The standby key on the left side of a laboratory instrument is a bought push switch, which needs something for the finger to press.

- The switch sits in a round well in the housing, 21.8 mm across and open at the top. Measured from the well's floor, its 4 mm plunger ends at 13 mm, and its 15 mm flange is 1.5 mm high.
- The well's lower edge is about 6.5 mm above that floor. Seen from below, no gap should open there.
- Travel is 1.5 mm at 3 N. The switch has its own return spring and end stops.
- A sleeve may catch on it and pull with 20 N.
- Gloved fingers use it, and it is wiped with 70% ethanol.
- We build 3,000 instruments a year, with one key each.

A finger needs a broad face, while the switch offers only a 4 mm plunger. The button is therefore a hollow cap, 21 mm across and 10 mm high, injection moulded in ABS. It has 0.4 mm of room to the well's side.

Inside, a 7 mm post takes the plunger in a 4.2 mm hole, 5 mm deep, which leaves 0.1 mm all round for adhesive. A 20 N pull spreads over π x 4 x 5 = 63 mm², or 0.3 MPa.

The plunger's end sets the cap's height. At rest the rim is 5 mm above the well's floor, so its lower side stays about 1.5 mm inside the well and shows no gap. Pressed home, it still clears the floor by 3.5 mm, and the switch's own stop ends the travel.

The side is 1.8 mm thick and the face 2 mm, which is even enough to mould. The post's wall is 1.4 mm, or 70% of the face, where 60% is the usual limit, so a faint ring may sink into the face above it. A 6.6 mm post, with a wall of 1.2 mm, would keep to that limit. The sides have 2° of draft, and a 2 mm radius rounds the edge under the finger.

The part in CadQuery (millimetres):

```python
"""Button. Z = 0 is its rim, 5 mm above the well's floor at rest; Z points out of the well."""

from math import radians, tan
import cadquery as cq

KEY_D = 21


def tip_radius(d, h, draft=0.6):
    """Radius at the tip of a round boss or cored hole, d across at the root."""
    return d / 2 - h * tan(radians(draft))


# Half section, revolved about Z
result = (
    cq.Workplane("XZ")
    .polyline(
        [
            (KEY_D / 2, 0),
            (tip_radius(KEY_D, 10, draft=2), 10),
            (0, 10),
            (0, 8),
            (4.2 / 2, 8),
            (4.2 / 2, 3),
            (tip_radius(7, 5), 3),
            (7 / 2, 8),
            (tip_radius(KEY_D - 3.6, 8, draft=2), 8),
            ((KEY_D - 3.6) / 2, 0),
        ]
    )
    .close()
    .revolve(360, (0, 0, 0), (0, 1, 0))
    .faces(">Z")
    .edges()
    .fillet(2)
)
```
